By hand, and with the rolls at rest, the operator of a beading machine swings an eccentric 40° each way to line up one roll with the other, and needs a lever on its hub. The hub has a 17 mm recess whose flat floor lies 12 mm from the eccentric's axis, tapped M12 to 17 mm deep; in mid-swing the lever leans 34° forward, so it comes to 6° behind upright, where a hood's front wall stands 38 mm behind the axis. Allow for a pull of 200 N at its end, in a workshop with dust and scale, and for 60 levers a year.

A straight round bar is enough for an occasional pull. This one is 16 mm thick and stands 120 mm out of its seat, which gives room for a whole hand. With the hub's 34° lean, its end is about 22 mm behind the axis at its rearmost. The bar itself clears the hood, but only by 16 mm, and fingers closed round it need 25 mm, so they would be pinched there. The hub's designer is therefore asked to turn its recess and tapped hole to lean 40° forward in mid-swing instead of 34°: the lever then stops upright, 30 mm from the hood along its whole length. The lever itself is the same for either lean.

The weak place is the root. An M12 end, 14 mm long, goes into the hub; it has a relief groove 9.4 mm across behind its thread, so that the 16 mm shoulder can draw up tight on the recess floor. The tapped hole is 3 mm deeper than the thread, so the screw cannot bottom first.

If the groove had to carry all the bending, 200 N × 120 mm = 24 N m would give about 300 MPa there. Mild steel S235 would yield, so the lever is turned from quenched and tempered 42CrMo4 bar. Both ends have 1 mm chamfers, and it is blackened.

CAD program (FreeCAD, mm):

```python
"""Shift lever."""

import FreeCAD as App
import Part
from FreeCAD import Vector

RELIEF_L = 3
LEVER_D = 16
LEVER_L = 132
LEVER_SEAT = 12
LEVER_THREAD = 12
LEVER_THREAD_L = 14
PITCH = {3: 0.5, 4: 0.7, 5: 0.8, 6: 1, 8: 1.25, 10: 1.5, 12: 1.75, 16: 2, 20: 2.5, 24: 3}


def turned(points):
    """Half the section of a round piece, through (diameter, z)."""
    corners = [Vector(d / 2, 0, z) for d, z in points]
    return Part.Face(Part.makePolygon(corners + corners[:1]))


def relief(thread, pitch):
    """The groove between a shoulder on z = 0 and the thread under it."""
    return [(thread - 1.5 * pitch, 0), (thread - 1.5 * pitch, -RELIEF_L), (thread, -RELIEF_L)]


end = LEVER_L - LEVER_SEAT
section = turned([
    (0, -LEVER_THREAD_L),
    (LEVER_THREAD - 2, -LEVER_THREAD_L),
    (LEVER_THREAD, 1 - LEVER_THREAD_L),
    *relief(LEVER_THREAD, PITCH[LEVER_THREAD])[::-1],
    (LEVER_D, 0),
    (LEVER_D, end - 1),
    (LEVER_D - 2, end),
    (0, end),
])

result = section.revolve(Vector(0, 0, 0), Vector(0, 0, 1), 360)
Part.show(result)
```
